A pool robot is too heavy in the nose to start up a wall. Two equal floats, left and right, are to lift it.

Datum: midway between two pegs, at their foot; x forward, z up, mm.

- Net lift of at least 1.3 N each, still there after seasons at 3 m depth.
- It stands on a floor that is flat from x -1 forward and curves down behind that, by 2 at x -16. It sits over two plastic pegs, 10 in diameter, 26 high and slightly tapered, at y ±20. They are its only fixing, and it must not float off them.
- Free room: x from -24 to +21, y ±60, and 81 high.
- Chlorinated water up to 35 °C, out of the sun.
- Pushed on by hand from above.
- 40,000 a year.

1.3 N of lift needs some 140 cm³ of something very light that does not soak up water. A hollow moulding would do it, but one leak ends it. Closed-cell foam has no single point of failure. Expanded in a shut mould, at about 0.06 g/cm³, it comes out with a skin and needs no cutting.

The block is 33 x 67 x 80 mm with 1° of draft and 6 mm corners, about 160 cm³. It lifts 1.6 N and weighs 0.1 N, so 1.5 N remain. It fills the height, leaving 1 mm, and stays well clear on the other sides.

Two blind holes of 9.2 mm, 28 mm deep, grip the 10 mm pegs along their whole length. That squeeze holds the float down without glue or screws.

CAD program (build123d, mm):

```python
"""Float. These two lift the nose at a wall."""

import math
from build123d import *

DRAFT = 1  # degrees
FLOAT_PEGS = (-20, 20)
PEG_D = 10
PEG_H = 26


def spun(*points):
    """An outline (r, z) revolved about Z."""
    with BuildPart() as body:
        with BuildSketch(Plane.XZ):
            Polygon(*points, align=None)
        revolve(axis=Axis.Z)
    return body.part


def post(x, y, z0, z1, d, draft=0.6):
    """A round boss or hole, d across at z0, narrowing toward z1."""
    end = d / 2 - abs(z1 - z0) * math.tan(math.radians(draft))
    return Pos(x, y) * spun((0, z0), (d / 2, z0), (end, z1), (0, z1))


def tray(x0, x1, y0, y1, z0, z1, r=0, draft=DRAFT):
    """A rectangle with round corners at z0, narrowing toward z1."""
    with BuildPart() as body:
        with BuildSketch(Plane(((x0 + x1) / 2, (y0 + y1) / 2, z0), (1, 0, 0), (0, 0, math.copysign(1, z1 - z0)))):
            RectangleRounded(abs(x1 - x0), abs(y1 - y0), r) if r else Rectangle(abs(x1 - x0), abs(y1 - y0))
        extrude(amount=abs(z1 - z0), taper=draft)
    return body.part


length = 33
width = 67
height = 80
pegs = [(0, y) for y in FLOAT_PEGS]

with BuildPart() as body:
    add(tray(-length / 2, length / 2, -width / 2, width / 2, 0, height, 6))
    for x, y in pegs:
        add(post(x, y, 0, PEG_H + 2, PEG_D - 0.8), mode=Mode.SUBTRACT)

result = body.part
```
